- Function: joins the motor half of a slim electric actuator to its rod half, and holds the ball screw's bearings.
- Datum: the gearbox's front face, distances along the axis in mm.
- Gearbox: pilot 11 diameter and 3 high; four M3 threads on an 18 circle.
- A coupling nut, 17 diameter, turns between 9 and 23.
- Bearings: two angular contact, 10 x 26 x 8, from 23 to 39. Their outer rings must be clamped.
- The ball nut, 25.5 diameter, comes back as far as 48.
- Tubes on both sides: 36 outside, M33 x 1 inside; their ends stand at 10 and 47.
- Thrust: 4 kN at peak, both ways.
- Quantity: 400 a year.

Gearbox, bearings and tubes must share one axis. A turned piece gives that: pilot, bearing seat and ring thread are cut in one chucking. Free-cutting steel is strong enough and quick to machine.

The outside is 36 mm, flush with the tubes, with an M33 x 1 neck 10 long at each end. A 5 mm floor carries the gearbox on its 11 mm pilot. The M3 heads sit inside, in a 24 mm room that also clears the coupling nut. The step from 24 to 26 is the bearings' shoulder. Behind them an M28 x 1 thread takes a ring nut that clamps the outer rings, so thrust is held in both directions.

From there the bore stays at 28.3, so the ball nut can back 9 mm into the block and shorten the actuator. This leaves the thinnest wall, 1.65 mm under the neck's relief. Even the full 4 kN would put only 26 MPa there.

The part in build123d (millimetres):

```python
"""Bearing block."""

from build123d import *

EDGE, MOUTH = 0.5, 0.3  # chamfers on turned edges, and in turned bores
CLEAR = {3: 3.4, 4: 4.5, 5: 5.5, 6: 6.6, 8: 9, 10: 11, 12: 13.5}  # ISO 273 medium
TUBE_D = 36
TUBE_THREAD, THREAD_L, RELIEF = 33, 10, 2
TAPPED_L = THREAD_L + 2
BLOCK_S = 176
GEARBOX_PILOT, GEARBOX_CIRCLE = 11, 18
BLOCK_L, BLOCK_FLOOR = 57, 5
BEARING, BEARING_S = (10, 26, 8), 199  # a pair of 7000
RING_THREAD, RING_L = 28, 6
TUBE_NECK = [(TUBE_THREAD - 1.4, RELIEF), (TUBE_THREAD, THREAD_L - RELIEF)]
BEARING_BLOCK = ([*TUBE_NECK[::-1], (TUBE_D, BLOCK_L - 2 * THREAD_L), *TUBE_NECK],
                 [(GEARBOX_PILOT + 0.05, BLOCK_FLOOR), (24, BEARING_S - BLOCK_S - BLOCK_FLOOR), (BEARING[1], 2 * BEARING[2] - RELIEF),
                  (RING_THREAD + 0.3, RELIEF), (RING_THREAD, RING_L), (RING_THREAD + 0.3, TAPPED_L)])
CROSS = ((1, 0), (0, 1), (-1, 0), (0, -1))
GEARBOX_SCREWS = [(x * GEARBOX_CIRCLE / 2, y * GEARBOX_CIRCLE / 2) for x, y in CROSS]
RIGHT = (1, 0, 0)
REAR = (0, 1, 0)
DOWN = (0, 0, -1)
HANG = (Align.CENTER, Align.CENTER, Align.MAX)


def facing(point, way):
    """A place whose z axis points along way."""
    return Plane(point, x_dir=REAR if abs(way[0]) == 1 else RIGHT, z_dir=way).location


def drilled(points, way, d, depth):
    with Locations(*[facing(p, way) for p in points]):
        Cylinder(d / 2, depth, align=HANG, mode=Mode.SUBTRACT)


def outline(plane, corners):
    """A polygon on a plane; a corner's third number is its radius."""
    with BuildSketch(plane) as sketch:
        with BuildLine():
            Polyline([c[:2] for c in corners], close=True)
        make_face()
        for u, v, radius in [c for c in corners if len(c) == 3]:
            fillet(sketch.vertices().sort_by_distance((u, v, 0))[0], radius)
    return sketch.sketch


def contour(steps, inside=False):
    """(diameter, z) corners of turned steps; ends are chamfered, and corners that stand out by more than 1.5 in diameter, or beside a relief by 2 or more."""
    way, edge, points, z = -1 if inside else 1, MOUTH if inside else EDGE, [], 0
    sizes = [None, *[d for d, _ in steps], None]
    relief = [0 < k < len(steps) - 1 and way * (sizes[k] - d) > 0 < way * (sizes[k + 2] - d) for k, (d, _) in enumerate(steps)]
    for k, (d, length) in enumerate(steps):
        for near, end, inward in ((k - 1, z, 1), (k + 1, z + length, -1)):
            other = sizes[near + 1]
            cut = other is None or way * (d - other) > 3 * EDGE and not (relief[near] and abs(d - other) < 2)
            points += [(d - 2 * way * edge, end), (d, end + inward * edge)][::inward] if cut else [(d, end)]
        z += length
    return points


def half_section(outside, bore=None):
    length = sum(step[1] for step in outside)
    inner = contour(bore, inside=True) if bore else [(0, 0), (0, length)]
    return outline(Plane.XZ, [(d / 2, z) for d, z in contour(outside) + inner[::-1]])


with BuildPart() as housing:
    revolve(half_section(*BEARING_BLOCK), Axis.Z)
    drilled([(x, y, 0) for x, y in GEARBOX_SCREWS], DOWN, CLEAR[3], BLOCK_FLOOR)

result = housing.part
```
